Needed: 20,000 covers a year, each keeping water out of a servo motor's encoder and holding the socket for its cable. Datum: joint face z = 0, z rearward, y toward the socket.
- Motor end: spigot 50.8 across, 3.8 long, with an O-ring of 1.5 cord. M2.5 screws at (26.5, 16) and quarter turns, about 500 N each.
- Bolt heads 5.5 across stand 1.3 proud at (16, 26.5) and quarter turns.
- Inside: board holder 42.2 across up to z = 13.5, board 41 across up to z = 15.1, parts and leads near the middle up to z = 23.
- Socket: window 8.8 along z by 6.2, centred at z = 17 in a face at y = 25.5. Its latches catch 4.2 below that face.
- Cable plug: M2 screws at x = ±4, z = 8 and 24.8, and a guide pin for a 1.8 hole at x = 0, z = 24.8. The plug is 13 wide and starts at z = 6.
- Keep 9 mm round (±24.75, ±24.75) free for mounting screws.
- IP67, 95 C.

One moulding can combine bore, cap and socket face. I take flame-retardant PBT with 30 percent glass, which stays stiff at 95 C. The mould parts at the joint face, and a single slide forms the socket face with its window and holes.

The foot is a square 8 high with recessed corners. Above it stands a round cap 48 across with walls of about 2, ending at z = 27.5.

The socket face is a flat platform at y = 25.5. The hollow below it is flattened at 21.5, so the wall there is 4 thick, right for latches that catch at 4.2. The M2 threads are brass inserts in holes 2.9 deep. At least 1.1 of plastic stays under them, so they can't leak.

Plastic would creep under 500 N a screw at this temperature. The screw holes are therefore 3.5 wide and take brass sleeves that carry the clamping force. Shallow pockets clear the bolt heads.

CAD program (build123d, mm):

```python
"""Encoder cover."""

from math import cos, radians, sin, tan
from build123d import *

SQUARE = 60
RECESS, RECESS_LEAN, RECESS_R, EDGE_R = 19.8, 2, 4.5, 1.5
MOULD_DRAFT = 1
LEAD_IN = 0.5
BOLT_OUT, BOLT_SIDE, HEAD_ROOM, POCKET_EDGE_R = 26.5, 16, 3.3, 0.8
M3_CLEAR = 3.4
COVER_SPIGOT_L = 3.8
WINDOW_R = 1.2
WINDOW_LEAD_IN = 0.25
COVER_BORE = 51
BASE_T, COVER_L, CAP_D, CAP_R, CAP_ROOT_R, COVER_WALL = 8, 27.5, 48, 4.5, 2, 2
LABEL_D, LABEL_DEPTH, COVER_EDGE_R = 26, 1.2, 0.3
BAND_H, BAND_TO, BAND_ARC, BAND_RAMP_ARC, BAND_BLEND = 0.4, 17, 58, 4, 3
SEAM_W, SEAM_STEP = 21, 0.1
HEAD_RELIEF, SCREW_SEAT = 2, 7
SKIRT_WALL, SLOT_L, SLOT_DEPTH, PLATFORM_UNDERSIDE = 1.4, 23, 4.6, 21.5
LIMITER_D = 3.5
PLATFORM_Y, PLATFORM_W, PLATFORM_FROM, PLATFORM_TO, PLATFORM_R, PLATFORM_ROOT_R = 25.5, 12.4, 6, 27, 1.2, 0.8
SHOULDER_W, SHOULDER_TO, PLUG_ROOM = 14.4, 14.8, 13.4
INSERT_X, INSERT_Z, INSERT_D, INSERT_L, GUIDE_HOLE = 4, (8, 24.8), 3, 2.5, 1.8
SIGNAL_Z = 17
SIGNAL_WINDOW = (8.8, 6.2)
HALF = SQUARE / 2
UPWARD = Plane.ZX  # sketches on it have x along the shaft, y across, and look at the socket face


def turned(x, y, angle):
    a = radians(angle)
    return x * cos(a) - y * sin(a), x * sin(a) + y * cos(a)


def slope(length, angle):
    return length * tan(radians(angle))


TIE_BOLTS = [turned(BOLT_SIDE, BOLT_OUT, 90 * k) for k in range(4)]
COVER_SCREWS = [turned(BOLT_OUT, BOLT_SIDE, 90 * k) for k in range(4)]
INSERTS = [(z, side * INSERT_X) for z in INSERT_Z for side in (-1, 1)]
ON_BASE = (Align.CENTER, Align.CENTER, Align.MIN)
UNDER_TOP = (Align.CENTER, Align.CENTER, Align.MAX)


def drafted(sketch, amount, angle):
    """An extrusion whose sides lean in by angle as they leave the sketch."""
    prisms = []
    for face in sketch.faces():
        way = face.normal_at() * (1 if amount > 0 else -1)
        prism = Solid.extrude(face, way * abs(amount))
        sides = [side for side in prism.faces() if abs(side.normal_at().dot(way)) < 0.5]
        prisms.append(prism.draft(sides, Plane(face.center(), z_dir=way), angle))
    return prisms


def body_outline():
    """The square with four recessed corners, which leave room for the mounting screws."""
    mouth = RECESS - slope(HALF - RECESS, RECESS_LEAN)
    corner = [(HALF, mouth), (RECESS, RECESS), (mouth, HALF)]
    with BuildSketch() as outline:
        Polygon(*[turned(*point, 90 * k) for k in range(4) for point in corner], align=None)
        fillet(outline.vertices().sort_by_distance((0, 0, 0))[:4], RECESS_R)
        fillet(outline.vertices().sort_by_distance((0, 0, 0))[-8:], EDGE_R)
    return outline.sketch


def head_pockets(screws):
    """Room for four screw heads, each open toward its corner."""
    size = 4 * HEAD_ROOM
    with BuildSketch() as pockets:
        with Locations(*[(x + HEAD_ROOM * x / abs(x), y + HEAD_ROOM * y / abs(y)) for x, y in screws]):
            RectangleRounded(size, size, HEAD_ROOM)
    return pockets.sketch


def level(builder, z):
    """The edges that lie in the plane z."""
    return builder.edges().filter_by(lambda edge: all(abs(edge.position_at(t).Z - z) < 0.001 for t in (0, 0.5, 1)))


def pocket_mouths(builder, z):
    """The upright edges, at height z, where the tie bolts' pockets open to the outside."""
    mouths = [turned(*mouth, 90 * k) for k in range(4) for mouth in ((BOLT_SIDE - HEAD_ROOM, HALF), (RECESS, BOLT_OUT - HEAD_ROOM))]
    return [min(builder.edges(), key=lambda edge: (edge.center() - Vector(*mouth, z)).length) for mouth in mouths]


def window_outline(window, out=0.0):
    """A socket's window, grown all round by out."""
    with BuildSketch() as outline:
        RectangleRounded(window[0] + 2 * out, window[1] + 2 * out, WINDOW_R + out)
    return outline.sketch


def window_lead_in(face, window):
    """The chamfer round a window's mouth, as a cutter."""
    return drafted(face * window_outline(window, WINDOW_LEAD_IN), -2 * WINDOW_LEAD_IN, 45)


def cover_room():
    """The hollow of the cap, from the joint face to under the label recess."""
    inside = CAP_D / 2 - COVER_WALL + slope(BASE_T, MOULD_DRAFT)
    with BuildPart() as room:
        with BuildSketch():
            Circle(inside)
        extrude(amount=COVER_L - COVER_WALL, taper=MOULD_DRAFT)
        fillet(room.edges().sort_by(Axis.Z)[-1], CAP_R - COVER_WALL)
        with Locations((0, 0, COVER_L - COVER_WALL)):
            Cone(LABEL_D / 2 + 1, LABEL_D / 2 + 2, LABEL_DEPTH, align=UNDER_TOP, mode=Mode.SUBTRACT)
        # A flat under the platform keeps a sealed wall below the inserts
        with Locations(Pos(0, PLATFORM_UNDERSIDE, BASE_T) * Rot(0.6 * MOULD_DRAFT, 0, 0)):
            Box(CAP_D, COVER_WALL, 2 * COVER_L, align=(Align.CENTER, Align.MIN, Align.CENTER), mode=Mode.SUBTRACT)
    return room.part


def cover_base():
    """The recessed square, and the foot of the cap with a low band on each side that blends out above and below."""
    cap, plain_arc = CAP_D / 2, 180 - BAND_ARC - 2 * BAND_RAMP_ARC
    with BuildPart() as base:
        add(drafted(body_outline(), BASE_T, MOULD_DRAFT))
        fillet(level(base, BASE_T), COVER_EDGE_R)
        add(drafted(head_pockets(TIE_BOLTS), HEAD_RELIEF, MOULD_DRAFT), mode=Mode.SUBTRACT)
        fillet(pocket_mouths(base, HEAD_RELIEF / 2), POCKET_EDGE_R)
        with BuildSketch(Plane.XY.offset(BASE_T)) as foot:
            with BuildLine():
                for side in (0, 180):
                    band = CenterArc((0, 0), cap + BAND_H, side - BAND_ARC / 2, BAND_ARC)
                    plain = CenterArc((0, 0), cap, side + 90 - plain_arc / 2, plain_arc)
                    Line(band @ 1, plain @ 0)
                    Line(plain @ 1, -(band @ 0))
            make_face()
            fillet(foot.vertices(), BAND_BLEND)
        add(drafted(foot.sketch, BAND_TO - BASE_T, MOULD_DRAFT))
        fillet(base.faces().filter_by(Plane.XY).sort_by(Axis.Z)[-2].inner_wires()[0].edges(), CAP_ROOT_R)
    return base.part


def cover_cap():
    """The round cap, and the encoder plug's platform, which is wider at its root and blends into the cap."""
    foot = CAP_D / 2 - CAP_R - 1
    lean, start = slope(PLATFORM_Y - foot, MOULD_DRAFT), PLATFORM_FROM - PLATFORM_R
    with BuildPart() as cap:
        with BuildSketch():
            Circle(CAP_D / 2 + slope(BASE_T, MOULD_DRAFT))
        extrude(amount=COVER_L, taper=MOULD_DRAFT)
        fillet(level(cap, COVER_L), CAP_R)
        with BuildSketch(UPWARD.offset(foot)) as platform, Locations((start, 0)):
            for end, width, corner in ((PLATFORM_TO, PLATFORM_W, PLATFORM_R), (SHOULDER_TO, SHOULDER_W, PLATFORM_R / 2)):
                RectangleRounded(end + lean - start, width + 2 * lean, corner, align=(Align.MIN, Align.CENTER))
        add(drafted(platform.sketch, PLATFORM_Y - foot, MOULD_DRAFT))
        fillet(cap.edges(Select.NEW), PLATFORM_ROOT_R)
        with Locations((0, 0, COVER_L)):
            Cone(LABEL_D / 2 - 0.2, LABEL_D / 2, LABEL_DEPTH, align=UNDER_TOP, mode=Mode.SUBTRACT)
        fillet(level(cap, COVER_L).sort_by(SortBy.LENGTH)[0], COVER_EDGE_R)
    return cap.part


ceiling, top = BASE_T - COVER_WALL, UPWARD.offset(PLATFORM_Y)
socket = top.location * Pos(SIGNAL_Z, 0)
with BuildPart() as cover:
    add([cover_base(), cover_cap()])
    # The plug's room in the base, and the fine step that the mould's slide leaves above and behind it
    with BuildSketch(top) as room:
        with Locations((PLATFORM_FROM + BASE_T / 2, 0)):
            RectangleRounded(BASE_T + 0.2, PLUG_ROOM, PLATFORM_R)
        with Locations((BASE_T - SEAM_STEP, 0)):
            Rectangle(COVER_WALL, SEAM_W, align=(Align.MIN, Align.CENTER))
    add(drafted(room.sketch, HALF - PLATFORM_Y, -MOULD_DRAFT), mode=Mode.SUBTRACT)
    with Locations(Pos(0, HALF - SEAM_STEP, 0) * Rot(MOULD_DRAFT, 0, 0)):
        Box(SEAM_W, COVER_WALL, 3 * BASE_T, align=(Align.CENTER, Align.MIN, Align.CENTER), mode=Mode.SUBTRACT)
    # Inside: the bore that seals on the motor's spigot, cored up to the base's wall except under the platform
    add(cover_room(), mode=Mode.SUBTRACT)
    Cone(COVER_BORE / 2 + slope(COVER_SPIGOT_L, MOULD_DRAFT), COVER_BORE / 2, COVER_SPIGOT_L + LEAD_IN, align=ON_BASE, mode=Mode.SUBTRACT)
    with BuildSketch(Plane.XY.offset(COVER_SPIGOT_L)) as coring:
        Circle(COVER_BORE / 2 - 0.2)
        with Locations((0, HALF)):
            Rectangle(PLUG_ROOM + 2 * COVER_WALL, HALF, mode=Mode.SUBTRACT)
    add(drafted(coring.sketch, ceiling - COVER_SPIGOT_L, MOULD_DRAFT), mode=Mode.SUBTRACT)
    Cone(COVER_BORE / 2 + LEAD_IN, COVER_BORE / 2 - LEAD_IN, 4 * LEAD_IN, align=ON_BASE, mode=Mode.SUBTRACT)
    with BuildSketch() as slots:
        Rectangle(SQUARE - 2 * SKIRT_WALL, SLOT_L)
        Rectangle(SLOT_L, SQUARE - 2 * SKIRT_WALL)
        Circle(COVER_BORE / 2 + SKIRT_WALL, mode=Mode.SUBTRACT)
    add(drafted(slots.sketch, SLOT_DEPTH, MOULD_DRAFT), mode=Mode.SUBTRACT)
    # Coring behind the tie bolts' heads, and seats and holes of the cover's own screws
    add(drafted(Pos(0, 0, SCREW_SEAT) * head_pockets(COVER_SCREWS), BASE_T, -MOULD_DRAFT), mode=Mode.SUBTRACT)
    with Locations(*TIE_BOLTS):
        Cone(M3_CLEAR / 2 + slope(ceiling, MOULD_DRAFT), M3_CLEAR / 2, ceiling, align=ON_BASE, mode=Mode.SUBTRACT)
    with Locations(*COVER_SCREWS):
        Hole(LIMITER_D / 2)
    # Socket window with its lead-in, insert holes and the plug's guide hole
    add(drafted(socket * window_outline(SIGNAL_WINDOW), -CAP_R - 1, MOULD_DRAFT / 2), mode=Mode.SUBTRACT)
    add(window_lead_in(socket, SIGNAL_WINDOW), mode=Mode.SUBTRACT)
    with Locations(top):
        with Locations(*INSERTS):
            Hole(INSERT_D / 2, INSERT_L + 0.4)
        with Locations((INSERT_Z[1], 0)):
            Hole(GUIDE_HOLE / 2, INSERT_L)

result = cover.part
```
